Wanted: the pivot pin between a grab's timing link and the levers of one jaw.

- The link's two plates are 15 mm thick, bored 35 mm, with outer faces 150 mm apart. As welded, that width varies by up to 2 mm either way.
- Between them, two levers carry hardened bushes, 35 mm bore and 20 mm long, starting 39 mm from the middle.
- The pin stays still in the link and turns in the bushes, by up to 60°, thousands of times a week, in grease that picks up grit.
- A jammed jaw loads it with 91 kN, half on each side.
- Frame plates pass 35 mm outside the link's faces at both ends.
- It must come out with hand tools after years in mud, and must not work loose.

One per grab, 150 a year.

Each side carries 46 kN across 18.5 mm, from the middle of the link plate to the middle of the bush. That is 0.85 kNm, or about 200 MPa of bending in a 34.9 mm pin; shear is 48 MPa. Quenched and tempered 42CrMo4 carries this, and its surface can be induction hardened against grit. The pin is turned, hardened and ground.

One end has a 25 mm stub, 14 mm long, for a welded flag that stops it turning and serves as its head. The other has an M24 × 2 thread for a low castle nut, with a 5 mm cross hole for a split pin.

The body's shoulder lies 3 mm inside the link's outer face. The nut therefore bears on the link, through a disc spring of 50 × 25.4 × 1.25 mm, and not on the pin, even when the weldment is 2 mm narrow. It is run down until the spring is flat, then backed off to the next slot, so that it presses the link's plates toward the levers with only about 1.5 kN.

The threaded end stands out 24 mm, which leaves 11 mm to the frame plate.

The model, in build123d:

```python
"""Lower pin, along Z: z = 0 is the link's outer face at the flag's end, the link's middle is at z = 75, and the thread is at the top."""

from dataclasses import dataclass
from build123d import *

LEFT = (-1, 0, 0)


@dataclass
class Drilling:
    """A drilled hole: its mouth, direction, diameter and full depth, and its thread if it has one."""
    at: tuple
    along: tuple
    d: float
    depth: float
    tap: float = 0
    tap_depth: float = 0
    pitch: float = 0


LINK_Y = 60
LINK_T = 15
PIN_D = 34.9
STUB_D = 25
STUB_L = 14
NUT_THREAD = 24
LOW_NUT_H = 19  # DIN 979 M24 x 2, low because the pin's end passes close behind a frame plate
SPRING_T = 1.25
PIN_SPARE, SHOULDER_IN, SPRING_CONE = 5, 3, 0.5  # a pin stands out of its lug by its nut's height and the spare length
NUT_AT = SPRING_CONE + SPRING_T
SPLIT_PIN_DOWN = 3  # from the nut's top
LINK_GRIP = 2 * (LINK_Y + LINK_T)
PIN_STUB = [(STUB_D - 2, -STUB_L), (STUB_D, 1 - STUB_L), (STUB_D, 0), (PIN_D, 0)]


def pin_relief(grip):
    return (NUT_THREAD - 3, grip - SHOULDER_IN, 4.15)


def pin_outline(grip, nut_h):
    shoulder, end = grip - SHOULDER_IN, grip + nut_h + PIN_SPARE
    return [*PIN_STUB, (PIN_D, shoulder - 1.5), (PIN_D - 2, shoulder), (NUT_THREAD, shoulder), (NUT_THREAD, end - 1.5), (NUT_THREAD - 3, end)]


def split_pin_at(grip, nut_h):
    return grip + NUT_AT + nut_h - SPLIT_PIN_DOWN


def split_pin_hole(grip, nut_h):
    return [Drilling((NUT_THREAD / 2, 0, split_pin_at(grip, nut_h)), LEFT, 5, NUT_THREAD + 1)]


def section(outside, inside=None):
    """Half section of a round piece."""
    inside = inside or [(0, outside[0][1]), (0, outside[-1][1])]
    with BuildSketch(Plane.XZ, mode=Mode.PRIVATE) as sketch:
        Polygon(*dict.fromkeys((d / 2, z) for d, z in outside + inside[::-1]), align=None)
    return sketch.sketch


def band(d0, d1, z, width):
    return section([(max(d0, d1), z), (max(d0, d1), z + width)], [(min(d0, d1), z), (min(d0, d1), z + width)])


def groove(grooves, to):
    for d, z, width in grooves:
        revolve(band(d, to, z, width), Axis.Z, mode=Mode.SUBTRACT)


def drill(holes):
    for h in holes:
        thread = [(h.tap, -0.5), (h.tap, h.tap_depth), (h.d, h.tap_depth)] if h.tap else [(h.d, -0.5)]
        shape = section(thread + [(h.d, h.depth), (0, h.depth + 0.3 * h.d)])
        revolve(Plane(Vector(h.at), z_dir=Vector(h.along)) * shape, Axis(h.at, h.along), mode=Mode.SUBTRACT)


def pin(shape, neck, holes=()):
    with BuildPart() as piece:
        revolve(section(shape), Axis.Z)
        groove([neck], PIN_D + 1)
        drill(holes)
    return piece.part


grip = LINK_GRIP
nut_h = LOW_NUT_H

result = pin(pin_outline(grip, nut_h), pin_relief(grip), split_pin_hole(grip, nut_h))
```
